The upper body of a putting robot is a box that turns on a waist drive, and this is its base. From the waist axis, with x to the rear, its covers lie at x = −141 and 118 mm and y = ±206.5 mm. Below is a turntable, 140 mm across, with a spigot 39.97 mm across and 4 mm high, six M5 screws on a 52 mm circle and a 3 mm pin at x = 26 mm. Upright plates 7.9 mm thick, centred on y = ±174.5 mm, have M4 threads at x = −66 and 68 mm. Guards underneath take M3 screws at x = ±89, y = ±192 mm. Each side hangs about 70 N at y = 230 mm, an arm held out sideways adds 15 N m, and the waist turns with up to 34 N m. Motors above, at y = 39 to 148 mm on each side, need cooling air. One a year.

This plate fixes where both shoulders stand relative to the waist, so its holes must be true while its outline need not be. I cut the outline by laser from 6.35 mm 6061 plate, then bore the seat and drill the holes on the mill.

A 40 mm bore centres the floor on the turntable's spigot. The six M5 screws pass right through to the drive, and the pin slips into a 3.02 mm hole that sets the angle. The M3 threads for the guards are cut in the plate itself, which is thick enough for them.

A window of 140 × 76 mm on each side lets air up to the motors. It is also the weakest place: 119 mm of width remains, with a section modulus of 119 × 6.35² / 6 = 800 mm³. The side's 70 N, 146 mm further out, makes 10 N m, and an arm held out adds 15 N m, so the stress is 31 MPa. Between window and upright plate 10 mm of metal remains.

The part in FreeCAD (millimetres):

```python
"""Chest floor."""

import math
import FreeCAD as App
import Part
from FreeCAD import Vector

FLOOR_T = 6.35
PLATE_T = 7.94
LINK_T = 8
CLEAR = {2.5: 2.9, 3: 3.4, 4: 4.5, 5: 5.5}
LEAD_IN = 0.5
DOWEL_HOLE = 3.02
SIZE_20 = {"count": 6, "out_circle": 52, "out_screw": 5}
SIZE_17 = {"length": 30}
OUTPUT_PROUD = 1.5
TURNTABLE_SPIGOT = 40
CHEST_FRONT = -141
CHEST_BACK = 118
CHEST_Y = 206.5
BULKHEAD_SCREWS_X = (-66, 68)
UNDER_X = 80
UNDER_FLANGE = 14
UNDER_SCREW_Y = 192
SHOULDER_Y = 268
YOKE_Y = 50
BULKHEAD_Y = SHOULDER_Y - YOKE_Y - LINK_T - OUTPUT_PROUD - SIZE_17["length"]
BULKHEAD_MID = BULKHEAD_Y - PLATE_T / 2
SIDES = (-1, 1)


def polar(r, angle):
    return r * math.cos(math.radians(angle)), r * math.sin(math.radians(angle))


def circle_of(d, count):
    return [polar(d / 2, 180 / count + 360 * k / count) for k in range(count)]


def grid(dx, dy):
    return [(i * dx / 2, j * dy / 2) for i in (SIDES if dx else (0,)) for j in (SIDES if dy else (0,))]


def holes(d, at):
    return [Part.makeCylinder(d / 2, FLOOR_T + 2, Vector(x, y, -1)) for x, y in at]


def pilot(d, z0, z1):
    """An H7 bore through a plate, with a lead-in at both ends."""
    r = d / 2
    return [
        Part.makeCylinder(r, z1 - z0, Vector(0, 0, z0)),
        Part.makeCone(r + LEAD_IN, r, LEAD_IN, Vector(0, 0, z0)),
        Part.makeCone(r, r + LEAD_IN, LEAD_IN, Vector(0, 0, z1 - LEAD_IN)),
    ]


def output_holes(r, dowel_hole):
    return (holes(CLEAR[r["out_screw"]], circle_of(r["out_circle"], r["count"]))
            + holes(dowel_hole, [(r["out_circle"] / 2, 0)]))


def rounded_box(xs, ys, z0, z1, radius):
    """A box with its upright edges rounded."""
    box = Part.makeBox(xs[1] - xs[0], ys[1] - ys[0], z1 - z0, Vector(xs[0], ys[0], z0))
    return box.makeFillet(radius, [e for e in box.Edges if e.BoundBox.ZLength > 1])


BULKHEAD_SCREWS = [(x, s * BULKHEAD_MID) for x in BULKHEAD_SCREWS_X for s in SIDES]
UNDER_SCREW_X = UNDER_X + UNDER_FLANGE / 2 + 2
UNDER_SCREWS = grid(2 * UNDER_SCREW_X, 2 * UNDER_SCREW_Y)

floor = rounded_box((CHEST_FRONT, CHEST_BACK), (-CHEST_Y, CHEST_Y), 0, FLOOR_T, 2)
for x, y in grid(0, 2 * 122):
    floor = floor.cut(rounded_box((x - 70, x + 70), (y - 38, y + 38), -1, FLOOR_T + 1, 15))  # air for the shoulder motors
for tool in pilot(TURNTABLE_SPIGOT, 0, FLOOR_T):
    floor = floor.cut(tool)
floor = floor.cut(output_holes(SIZE_20, DOWEL_HOLE))
floor = floor.cut(holes(CLEAR[4], BULKHEAD_SCREWS))
floor = floor.cut(holes(3, UNDER_SCREWS))

result = floor.removeSplitter()
Part.show(result)
```
